The body joins two pipe ends and gives a rubber diaphragm a seat to close on. Heights are from the pipe's axis.

- Ends: KF16 to ISO 2861, 117 mm face to face: 30 outside, recess 17.2 x 2.5, rim 3, back at 15°, tube 20 at most. Above 1.5 bar the line's KF joints take an outer ring.
- Diaphragm rim: clamped on a flat face at 12. Outline 53 along the pipe by 58; sides straight for 30, then tapering to ends 46 wide; corners R20 and R7. A ring bead, 42 in diameter, seals on this face.
- Diaphragm middle: closes as a sphere of R36, lowest point at 6.5, rounded R3 into the rim. A straight bead 3 wide seals across the flow.
- Four M5 bolts from below, on 35 (along the pipe) x 44.
- Closing thrust 1,500 N; 10 bar, tested at 15; also vacuum.
- Water, air, nitrogen, -20 to 90 °C; no rust.
- 2.5 m³/h of water at 1 bar drop, either way.
- 3,000 a year.

The passage has to rise to a seat above the pipe's axis and fall again, inside thin walls. Investment casting in 304 forms that in one piece, with no weld in the medium.

Two 15.8 mm bores sweep up into a bowl, parted by a weir. Its crest is about 6 mm wide, so the 3 mm bead has metal on both sides, and its edges are rounded 0.8 to spare the rubber. Flanks of 18 mm radius turn the flow upward and thicken the weir toward its foot.

The tubes are 19 mm outside, which leaves a 1.6 mm wall. At 15 bar that sees 1.5 x 7.9 / 1.6 = 7.4 MPa, so pressure does not set the wall. The bowl's wall is 3 mm and the bolting flange 4 mm.

A 12 mm pad under the weir takes the gate, because the heaviest metal is there. The land and seat are then milled, the KF ends turned, and the bolt holes drilled 5.5.

CAD program (CadQuery, mm):

```python
"""Body."""

import math
import cadquery as cq

LENGTH = 117
KF_D, KF_RIM, KF_TAPER = 30, 3, 15
KF_RECESS_D, KF_RECESS_DEPTH = 17.2, 2.5
KF_ROOT_R, EDGE_BREAK = 1, 0.3
TUBE_D, BORE_D = 19, 15.8
KF_ROOT = KF_RIM + (KF_D - TUBE_D) / 2 * math.tan(math.radians(KF_TAPER))
FLANGE_X, FLANGE_Y = 53, 58
FLANGE_END, FLANGE_SIDE = 46, 30  # straight lengths before rounding
FLANGE_CORNER_R, FLANGE_SIDE_R, CAST_R = 7, 20, 0.8
BOLT_X, BOLT_Y, BOLT_HOLE_D = 35, 44, 5.5
BOLTS = [(i * BOLT_X / 2, j * BOLT_Y / 2) for i, j in ((1, 1), (-1, 1), (-1, -1), (1, -1))]
LAND_Z, BODY_FLANGE_T = 12, 4
BARREL_D, BARREL_L, SADDLE_R = 21, 58, 4
BELLY_R, BELLY_WALL, BELLY_Z = 20.5, 3, 13
PAD_D, PAD_Z = 12, -11.5  # gate pad
SEAT_R, SEAT_DEPTH, SEAT_EDGE_R = 36, 5.5, 3  # spherical seat
WEIR_CREST, WEIR_EDGE_R, WEIR_FOOT_Z, WEIR_FLANK_R, BLEND_R = 6, 0.8, -8.2, 18, 1.5
RING_BEAD_D = 42


def flange_outline():
    right = [(FLANGE_END / 2, -FLANGE_Y / 2), (FLANGE_X / 2, -FLANGE_SIDE / 2),
             (FLANGE_X / 2, FLANGE_SIDE / 2), (FLANGE_END / 2, FLANGE_Y / 2)]
    return (
        cq.Sketch()
        .polygon([*right, *[(-x, -y) for x, y in right], right[0]])
        .vertices(">Y or <Y").fillet(FLANGE_CORNER_R).reset()
        .vertices(">X or <X").fillet(FLANGE_SIDE_R).reset()
    )


def dish():
    """The room over the seat, below the land at z = 0."""
    reach = RING_BEAD_D / 2
    edge = (math.sqrt(SEAT_R**2 - (SEAT_R - SEAT_DEPTH) ** 2), 0.0)
    half = math.asin(edge[0] / SEAT_R) / 2
    middle = (SEAT_R * math.sin(half), SEAT_R - SEAT_DEPTH - SEAT_R * math.cos(half))
    section = (
        cq.Sketch()
        .arc((0.0, -SEAT_DEPTH), middle, edge)
        .segment(edge, (reach, 0.0))
        .segment((reach, 0.0), (reach, 2.0))
        .segment((reach, 2.0), (0.0, 2.0))
        .segment((0.0, 2.0), (0.0, -SEAT_DEPTH))
        .assemble()
        .vertices(cq.NearestToPointSelector((edge[0], 0, 0))).fillet(SEAT_EDGE_R).reset()
    )
    return cq.Workplane("XZ").placeSketch(section).revolve(360, (0, 0, 0), (0, 1, 0))


def weir():
    foot, knee = (WEIR_CREST / 2 + WEIR_FLANK_R, WEIR_FOOT_Z), (WEIR_CREST / 2, WEIR_FOOT_Z + WEIR_FLANK_R)
    flank = (foot[0] - WEIR_FLANK_R * math.sqrt(0.5), knee[1] - WEIR_FLANK_R * math.sqrt(0.5))
    return (
        cq.Workplane("XZ", origin=(0, BELLY_R, 0))
        .moveTo(-foot[0], foot[1])
        .threePointArc((-flank[0], flank[1]), (-knee[0], knee[1]))
        .lineTo(-WEIR_CREST / 2, BELLY_Z)
        .lineTo(WEIR_CREST / 2, BELLY_Z)
        .lineTo(*knee)
        .threePointArc(flank, foot)
        .close()
        .extrude(2 * BELLY_R)
    )


def passage():
    """Both bores and the bowl that they sweep up into, parted by the weir."""
    bowl = (
        cq.Workplane()
        .sphere(BELLY_R - BELLY_WALL, angle2=0)
        .rotate((0, 0, 0), (0, 0, 1), 90)
        .translate((0, 0, BELLY_Z))
        .cut(weir())
        .faces("%SPHERE").edges("not >Z").fillet(BLEND_R)
    )
    bore = cq.Workplane().cylinder(LENGTH, BORE_D / 2).rotate((0, 0, 0), (0, 1, 0), 90)
    return bowl.union(bore).cut(weir())


def body_outside():
    underside, end, tube, barrel = LAND_Z - BODY_FLANGE_T, LENGTH / 2, TUBE_D / 2, BARREL_D / 2
    # the flange, and the saddle that joins it to the barrel
    body = (
        cq.Workplane("YZ", origin=(-FLANGE_X / 2, 0, 0))
        .moveTo(-barrel, 0)
        .threePointArc((0, -barrel), (barrel, 0))
        .lineTo(barrel, underside)
        .lineTo(FLANGE_Y / 2, underside)
        .lineTo(FLANGE_Y / 2, LAND_Z)
        .lineTo(-FLANGE_Y / 2, LAND_Z)
        .lineTo(-FLANGE_Y / 2, underside)
        .lineTo(-barrel, underside)
        .close()
        .extrude(FLANGE_X)
        .edges(cq.selectors.BoxSelector((-1, -barrel - 1, underside - 1), (1, barrel + 1, underside + 1)))
        .fillet(SADDLE_R)
    )
    outline = cq.Workplane(origin=(0, 0, -LAND_Z)).placeSketch(flange_outline()).extrude(2 * LAND_Z)
    above = cq.Workplane(origin=(0, 0, LAND_Z)).box(2 * FLANGE_Y, 2 * FLANGE_Y, 2 * BELLY_R,
                                                    centered=(True, True, False))
    body = (
        body.intersect(outline)
        .union(cq.Workplane(origin=(0, 0, BELLY_Z)).sphere(BELLY_R))
        .cut(above)
        .faces("%SPHERE").edges().fillet(BLEND_R)
    )

    # barrel, tubes and KF flanges
    section = (
        cq.Sketch()
        .polygon([(0, 0), (end, 0), (end, KF_D / 2), (end - KF_RIM, KF_D / 2), (end - KF_ROOT, tube),
                  (BARREL_L / 2 + barrel - tube, tube), (BARREL_L / 2, barrel), (0, barrel), (0, 0)])
        .vertices(cq.NearestToPointSelector((end, KF_D / 2, 0))).chamfer(EDGE_BREAK).reset()
        .vertices(cq.NearestToPointSelector((end - KF_ROOT, tube, 0))).fillet(KF_ROOT_R).reset()
        .vertices(cq.selectors.BoxSelector((BARREL_L / 2 - 0.5, tube - 0.5, -1),
                                           (BARREL_L / 2 + barrel - tube + 0.5, barrel + 0.5, 1)))
        .fillet(BLEND_R).reset()
    )
    tubes = (
        cq.Workplane()
        .placeSketch(section)
        .revolve(360, (0, 0, 0), (1, 0, 0))
        .mirror("YZ", union=True)
    )
    pad = cq.Workplane(origin=(0, 0, PAD_Z)).circle(PAD_D / 2).extrude(-PAD_Z)
    return (
        body.union(tubes)
        .union(pad)
        .edges(cq.selectors.BoxSelector((-PAD_D / 2, -PAD_D / 2, -barrel), (PAD_D / 2, PAD_D / 2, -barrel / 2)))
        .fillet(CAST_R)
    )


def waterway():
    """The passage and the room over the seat; the weir's shoulders and the rims of both openings are rounded."""
    return (
        passage()
        .union(dish().translate((0, 0, LAND_Z)))
        .faces(cq.NearestToPointSelector((0, 0, LAND_Z - SEAT_DEPTH)))
        .edges("not >Z")
        .filter(lambda e: e.BoundingBox().ylen > 0.1)  # leaves out the seat's seam
        .fillet(WEIR_EDGE_R)
    )


recess = (
    cq.Workplane("YZ", origin=(LENGTH / 2 - KF_RECESS_DEPTH, 0, 0))
    .circle(KF_RECESS_D / 2)
    .extrude(KF_RECESS_DEPTH)
)
bolt_holes = cq.Workplane().pushPoints(BOLTS).circle(BOLT_HOLE_D / 2).extrude(2 * LAND_Z)

result = (
    body_outside()
    .cut(waterway())
    .cut(recess)
    .cut(recess.mirror("YZ"))
    .cut(bolt_holes)
)
```
